I need the fitting that joins a drone's landing leg to its body. Take the centre of the body's mounting pad as origin.

The pad faces down. It has four blind holes for M4 thread-forming screws at x = ±13, y = ±16.5, with x outboard. It lies in a recess 45 mm wide, open outboard, with a wall at x = −21.8.

The leg is a carbon tube, 18 x 15 mm, splayed 20 degrees outboard. Its axis passes through the origin, and its end lies 7 mm along it. A 3.2 mm cross hole, parallel to y, is 13 mm from that end and 2 mm off centre, inboard. A thin cable runs up the leg into the body.

On landing the foot, 436 mm down and 159 mm outboard, is pushed up with 128 N. In flight the leg pulls with 115 N, as it carries part of the tank. It is hosed daily. We fit 16,000 a year.

Landing is the hard case. About the flange's outboard edge, 128 N x 141 mm makes 18 N m. The two inboard screws hold that at a lever of 31 mm, about 290 N each.

The flange is 36 x 42 mm and 4 mm thick, and fits the recess. From it a sleeve 24 mm outside runs 44 mm down the leg's line, with 2.9 mm of wall and a rib to the flange. A slit along its lower part closes under two M3 pinch screws, which takes up the tube's tolerance there. The top 11 mm of the bore is a closed ring, though, and 18.0 mm there would leave no play: a tube 0.1 mm over size would jam short of its seat, and its cross hole would miss the bolt. So the bore is 18.2 mm over its whole length; the slit, at least 1 mm wide, can close the 0.6 mm that this adds round the tube.

A clamp alone could let the leg creep out under the tank's pull, so an M3 bolt also crosses both. As its hole is off centre, the leg fits one way only. A 15 mm throat leaves the cable's way open.

Glass-filled nylon suits the moulded shape. It parts through the leg's axis, with slides for the bore and the flange's face.

CAD program (build123d, mm):

```python
"""Leg socket."""

import math
from build123d import *

X, Y, Z = Vector(1, 0, 0), Vector(0, 1, 0), Vector(0, 0, 1)
BOTH = (1, -1)
DRAFT, LEAD_IN = 0.7, 0.5
FIT = 0.1  # play a side round the leg, so that one 0.1 over size still reaches its seat
LEG_D = 18
LEG_WALL = 1.5
SPLAY = 20
FITTING_D, SLIT = 24, 1.2
SOCKET_L, SOCKET_FLOOR, SOCKET_FLANGE, SOCKET_SCREWS = 44, 7, (18, 21, 4), (13, 16.5)
PINCH_OUT = 14.5
PINCH_HEAD = 4.8
PINCH_NUT = 7.5
SOCKET_PINCH = (25, 37)
SOCKET_SLIT_FROM, SOCKET_THROAT = 18, LEG_D - 2 * LEG_WALL
LEG_BOLT = 20
LEG_BOLT_HALF = 12.6
LEG_BOLT_IN = 2
LEG_WAY = Vector(math.sin(math.radians(SPLAY)), 0, -math.cos(math.radians(SPLAY)))  # down the leg
LEG_OUT = Vector(-LEG_WAY.Z, 0, LEG_WAY.X)


def tan(angle):
    return math.tan(math.radians(angle))


def peg(at, way, d, length, draft=0):
    """A pin, boss or hole that narrows along its way."""
    plane = Plane(at, z_dir=way)
    return Solid.make_cone(d / 2, d / 2 - length * tan(draft), length, plane) if draft else Solid.make_cylinder(d / 2, length, plane)


def block(x0, x1, y0, y1, z0, z1):
    return Solid.make_box(abs(x1 - x0), abs(y1 - y0), abs(z1 - z0), Plane((min(x0, x1), min(y0, y1), min(z0, z1))))


def rectangle(x0, x1, y0, y1):
    return [(x0, y0), (x1, y0), (x1, y1), (x0, y1)]


def inset(outline, by):
    points = [Vector(*p) for p in outline]
    hand = math.copysign(1, sum(a.cross(b).Z for a, b in zip(points, points[1:] + points[:1])))
    inward = [Z.cross(b - a).normalized() * hand for a, b in zip(points, points[1:] + points[:1])]
    moved = [p + (inward[i - 1] + inward[i]) * (by / (1 + inward[i - 1].dot(inward[i]))) for i, p in enumerate(points)]
    return [(p.X, p.Y) for p in moved]


def stack(outline, levels, plane=Plane.XY):
    """A faceted solid through (height, inset) levels of one outline."""
    rings = [[plane.from_local_coords((x, y, z)) for x, y in inset(outline, by)] for z, by in levels]
    sides = [(low[i - 1], low[i], high[i], high[i - 1]) for low, high in zip(rings, rings[1:]) for i in range(len(outline))]
    return Solid(Shell([Face(Wire.make_polygon(corners)) for corners in (rings[0], *sides, rings[-1])]))


def drafted(outline, z0, z1, draft=DRAFT, plane=Plane.XY):
    """A prism that narrows from z0 to z1."""
    return stack(outline, [(z0, 0), (z1, abs(z1 - z0) * tan(draft))], plane)


SIDE = Plane((0, 0, 0), x_dir=X, z_dir=-Y)  # sketches in x and z
QUARTERS = [(sx, sy) for sx in BOTH for sy in BOTH]


def pinch_at(along):
    return LEG_WAY * along + LEG_OUT * PINCH_OUT


def pinch_ears(along):
    """Two ears across the slit of a leg clamp."""
    plane = Plane(pinch_at(along), x_dir=LEG_OUT, z_dir=Y)
    ear = [(-6, -4.5), (2, -4.5), (4.5, -2), (4.5, 2), (2, 4.5), (-6, 4.5)]
    return [drafted(ear, 0, to, 1, plane) for to in (PINCH_NUT, -PINCH_HEAD)]


def pinch_holes(along):
    return [peg(pinch_at(along), -Y, 3.2, PINCH_HEAD), peg(pinch_at(along), Y, 2.4, PINCH_NUT)]


def leg_slit(start, end):
    return Plane((0, 0, 0), x_dir=LEG_OUT, z_dir=LEG_WAY) * drafted(rectangle(0, 25, -SLIT / 2 - 0.2, SLIT / 2 + 0.2), end, start, 0.55)


def bore_mouth(along):
    """The lead-in of a leg clamp."""
    return peg(LEG_WAY * along, LEG_WAY * -math.copysign(1, along), LEG_D + 2 * LEAD_IN, 2, 20)


SOCKET_HOLES = [(a * SOCKET_SCREWS[0], b * SOCKET_SCREWS[1]) for a, b in QUARTERS]
LEG_BOLT_AT = LEG_WAY * LEG_BOLT - LEG_OUT * LEG_BOLT_IN


def moulded_leg_socket():
    long, wide, thick = SOCKET_FLANGE
    with BuildPart() as socket:
        add([drafted(rectangle(-long, long, -thick - 0.2, 5), 0, s * wide, 0.6, SIDE) for s in BOTH])
        add(peg(LEG_WAY * -6, LEG_WAY, FITTING_D, SOCKET_L + 6))
        add([drafted([(-long + 0.5, -2), (0, -2), (0, -28), (-2, -28)], 0, s * 1.5, 1, SIDE) for s in BOTH])
        add([ear for along in SOCKET_PINCH for ear in pinch_ears(along)])
        add([peg(LEG_BOLT_AT + Y * (s * LEG_D / 2), Y * s, 7.5, LEG_BOLT_HALF - LEG_D / 2, 1) for s in BOTH])
        add(block(-40, 40, -40, 40, 0, 20), mode=Mode.SUBTRACT)
        add([peg(LEG_WAY * SOCKET_FLOOR, LEG_WAY, LEG_D + 2 * FIT, SOCKET_L), bore_mouth(SOCKET_L), peg(LEG_WAY * SOCKET_FLOOR, -LEG_WAY, SOCKET_THROAT, 12, 2), leg_slit(SOCKET_SLIT_FROM, SOCKET_L + 1)], mode=Mode.SUBTRACT)
        add([hole for along in SOCKET_PINCH for hole in pinch_holes(along)], mode=Mode.SUBTRACT)
    return socket.part


with BuildPart() as socket:
    add(moulded_leg_socket())
    add([peg((x, y, 0), -Z, 4.3, SOCKET_FLANGE[2] + 0.3) for x, y in SOCKET_HOLES], mode=Mode.SUBTRACT)
    add(peg(LEG_BOLT_AT - Y * LEG_BOLT_HALF, Y, 3.2, 2 * LEG_BOLT_HALF), mode=Mode.SUBTRACT)

result = socket.part
```
